- Purpose: pulls a steel bracket against an insulator's neck.
- Rear end: butt-welded to a strap, 4 mm thick and 19.6 mm wide. Take this weld face as the datum.
- Front end: passes an 11 mm hole in the bracket's 2.5 mm web, whose front face is 93 mm from the datum. A 2 mm washer, a 2.2 mm lock washer and an M10 nut 8.4 mm high go on there.
- Tightened to 15 N·m, about 7.5 kN.
- The nut must still have thread to run on if the bracket seats a few millimetres deeper.
- Rain and frost, with no upkeep.
- 6,000 a year.

The two ends want different sections: a flat for the weld and a round for the nut. Rod of 10 mm has 78.5 mm² and the strap 78.4 mm², so the rod is simply flattened to 4 × 19.6 mm over 16 mm. A 12 mm taper leads back to the round.

Mild steel welds well. The thread's 58 mm² sees 7,500 / 58 = 129 MPa, against a yield of 235.

The nut's outer face lies at 93 + 2 + 2.2 + 8.4 = 105.6 mm, so a 112 mm length leaves 6.4 mm showing. The last 30 mm are threaded. The thread therefore starts at 82 mm, 8.5 mm behind the web, and leaves the nut room to follow.

The stud is hot-dip galvanised with the thread masked; the thread gets a thin zinc flake coat, so that the nut still runs.

CAD program (build123d, mm):

```python
"""Upper stud."""

from build123d import *

BAND_T = 4
BAND_W = 19.6
STUD_FLAT = 16
STUD_TAPER = 12
STUD_D = 10
UPPER_STUD = 112
UP, DOWN = (Align.CENTER, Align.CENTER, Align.MIN), (Align.CENTER, Align.CENTER, Align.MAX)


def stud_taper(grow=0):
    """From the band's section to the round stud."""
    flat = Pos(0, 0, STUD_FLAT) * Wire.make_polygon([(x * (BAND_T / 2 + grow), y * (BAND_W / 2 + grow))
                                                     for x, y in ((1, -1), (1, 1), (-1, 1), (-1, -1))])
    arcs = [Edge.make_circle(STUD_D / 2 + grow, Plane.XY.offset(STUD_FLAT + STUD_TAPER), *span)
            for span in ((-30, 30), (30, 150), (150, 210), (210, 330))]
    return Solid.make_loft([flat, Wire(arcs)], ruled=True)


length = UPPER_STUD

with BuildPart() as part:
    Box(BAND_T, BAND_W, STUD_FLAT, align=UP)
    add(stud_taper())
    with Locations((0, 0, length)):
        Cylinder(STUD_D / 2, length - STUD_FLAT - STUD_TAPER, align=DOWN)

result = part.part
```
